- A robot arm stands on this part, which caps its pedestal.
- The arm's foot is 198 mm square. It has four 9 mm holes for M8 bolts on a 170 mm square, put in from above, and two 8 mm dowel holes, 8 mm deep and 180 mm apart on a centre line.
- Below is a centred 100 mm square steel tube with 5 mm walls, to be joined permanently.
- After a repair the arm must return to the same place without being taught again.
- It passes 550 N m of tilt and 430 N m of twist.
- The workshop is wet and dusty.
- 200 a year.

The arm's place depends on a flat face and two dowels, and welding would pull both out of true. So the plate is laser-cut from 15 mm S235, which leaves 3 mm for facing, and welded to the tube first. Only then is it faced, reamed for the dowels and tapped.

- The plate is 12 mm thick, which gives the M8 bolts 1.5 diameters of thread. No nuts need holding underneath.
- The bolts lie 35 mm outside the tube's faces, so their ends pass it freely. Tipping about the foot's edge loads two of them with 550 / 0.184 = 3.0 kN together. On the other side the foot's edge presses as hard, 49 mm outside the tube, which holds only 100 mm of the plate's width. That bends the plate with 3,000 x 49 / 2,400 = 61 MPa, a quarter of what S235 bears.
- It is 240 mm square, 21 mm larger than the foot on each side.
- The two 8 mm dowels are pressed in 180 mm apart, so that the arm finds its position and angle again.
- A 20 mm hole in the middle opens into the tube.
- Paint keeps the wet off the steel. It goes on after machining, with the seat, threads and dowel holes masked; these are oiled.

The part in CadQuery (millimetres):

```python
"""Top plate."""

import cadquery as cq

TOP_PLATE, PLATE_T, PLATE_CORNER = 240, 12, 6
VENT_HOLE = 20
FOOT_BOLTS = 170
FOOT_BOLT = 8
FOOT_DOWELS, FOOT_DOWEL = 180, (8, 16)  # two, which find the arm's place on the pedestal again


def square_plate(side, pitch, hole):
    return (
        cq.Workplane("XY")
        .box(side, side, PLATE_T, centered=(True, True, False))
        .edges("|Z")
        .fillet(PLATE_CORNER)
        .faces(">Z")
        .workplane(origin=(0, 0, PLATE_T))
        .hole(VENT_HOLE)
        .faces(">Z")
        .workplane(origin=(0, 0, PLATE_T))
        .rarray(pitch, pitch, 2, 2)
        .hole(hole)
    )


plate = (
    square_plate(TOP_PLATE, FOOT_BOLTS, FOOT_BOLT)
    .faces(">Z")
    .workplane(origin=(0, 0, PLATE_T))
    .polarArray(FOOT_DOWELS / 2, 90, 360, 2)
    .hole(FOOT_DOWEL[0])
)

result = plate
```
